- 4,000 a year, for a tracked mower. One stands on each side of a track gearbox and carries the track beam's load up into the motor plate.
- Datum: the motor plate's outer face and the top of the shelf below it. A weld runs along the plate's foot, 3 mm above the shelf; the plate reaches at least 173 up.
- The shelf ends 59 out. The beam's back lies 3 lower and has a slot 10.3 long (outward) by 4.3 wide, centred 86 out, in 4 mm sheet.
- Sprocket: axis 114 up, tip radius 94, inner face 80 out. The gussets stand 98 ahead of the axis and 43 behind it.
- Track: its inner edge runs 11 out, crossing the front gusset about 165 up.
- Load: 883 N upward at the slot. Mud and vibration.

This brace has to be tall, yet get past a turning sprocket and a moving track. I cut it by laser from 4 mm S235 and weld it on edge against the motor plate.

It rises 166 mm, nearly the plate's full height, so the beam's moment enters the plate over a long seam. At the top it is only 6 mm wide, which leaves 5 mm sideways to the track. From there its edge runs down and outward, inside the sprocket, to a point 73 mm out and 21 up. A 30 mm radius there avoids a sharp inner corner. Then it drops to an 8 mm toe under the teeth. In the sprocket's plane the rear gusset is at most 16 mm high, and the teeth pass 30 mm up.

At that inner corner 883 N x 13 mm bends a section 24 mm high, about 30 MPa at most. One tab, in the beam's slot, sets the gusset's place on the beam. The 8 mm corner cut leaves room for the plate's weld.

The part in CadQuery (millimetres):

```python
"""Motor gusset. Stands against the motor plate; its edge passes inside the sprocket.

Drawn in (x, z) from the machine's middle and the ground; the datum, plate face and shelf top, lies at (321, 169).
"""

import cadquery as cq

FRAME_X, FRAME_T = 315, 3  # outer face of a side plate
SHELF_W = 65
TAB_L = 10
TAB_H = 2.5
GUSSET_TOE = 415
GUSSET_T = 4
MOTOR_PLATE_T = 6
MOTOR_GUSSET_H = 166
TRACK_X = 407
BEAM_TOP = 166

SHELF_TOP = BEAM_TOP + FRAME_T


def gusset_foot(x):
    """In (x, z), from the wall at x: over the shelf and down onto the beam, with a tab in the middle of the beam's back."""
    edge, near, far = FRAME_X + SHELF_W + 1, TRACK_X - TAB_L / 2, TRACK_X + TAB_L / 2
    return [(x, SHELF_TOP + 8), (x + 8, SHELF_TOP), (edge, SHELF_TOP), (edge, BEAM_TOP), (near, BEAM_TOP), (near, BEAM_TOP - TAB_H), (far, BEAM_TOP - TAB_H), (far, BEAM_TOP),
            (GUSSET_TOE, BEAM_TOP), (GUSSET_TOE, BEAM_TOP + 8)]


wall, top = FRAME_X + MOTOR_PLATE_T, SHELF_TOP + MOTOR_GUSSET_H
bend = (TRACK_X - 13, BEAM_TOP + 24)
gusset = (
    cq.Workplane("XY")
    .polyline([*gusset_foot(wall), bend, (wall + 6, top), (wall, top)])
    .close()
    .extrude(GUSSET_T / 2, both=True)
    .edges("|Z")
    .edges(cq.selectors.NearestToPointSelector((*bend, 0)))
    .fillet(30)
)

result = gusset
```
